The battery of our robot vacuum rattles unless something takes up the play above it. Please design that piece; there is one in each robot, 200,000 a year.

The pack weighs 230 g and rests on the bottom cover. It consists of four round cells, two over two, so its top is two crowns, 70 mm long and 18.4 mm apart. The well's flat roof lies 2.0 mm above the crowns. Ribs on the roof locate the pack sideways; they start 18.7 mm either side of its middle.

The piece must stay in the well when service staff change the pack from below, and it must make up for tolerances of a few tenths in pack and cover. The robot knocks into furniture all day, and the pack gets warm when charging.

A rattle over a varying gap calls for something soft, so this is a pad of self-adhesive foam, cut from sheet on a steel-rule die. It sticks to the well's roof and stays there when the pack comes out.

It is 3 mm thick in a gap of 2 mm. That squeezes it by a third, and it still presses if pack and cover together come out a few tenths low. It stays squeezed for years against a warm pack, so the foam must have a low compression set: order microcellular polyurethane. Common polyethylene foam would go flat, and a slightly lower new pack could then rattle.

The pad is 60 × 30 mm. The width covers both crowns, which lie 9.2 mm either side of the middle, with nearly 6 mm beyond each, and it keeps 3.7 mm away from the ribs. The length leaves 5 mm of the crowns free at each end, so the pad needn't be placed exactly. Corners of 2 mm radius are less likely to peel.

The part in FreeCAD (millimetres):

```python
"""Battery pad."""

import FreeCAD as App
import Part
from FreeCAD import Vector

BATTERY_PAD_T = 3


def rect(x0, x1, y0, y1, z0, z1, r):
    """A block with its four upright edges rounded by r."""
    block = Part.makeBox(x1 - x0, y1 - y0, z1 - z0, Vector(x0, y0, z0))
    uprights = [e for e in block.Edges if e.BoundBox.ZLength > (z1 - z0) / 2]
    return block.makeFillet(r, uprights)


thickness = BATTERY_PAD_T

result = rect(-30, 30, -15, 15, 0, thickness, 2)
Part.show(result)
```
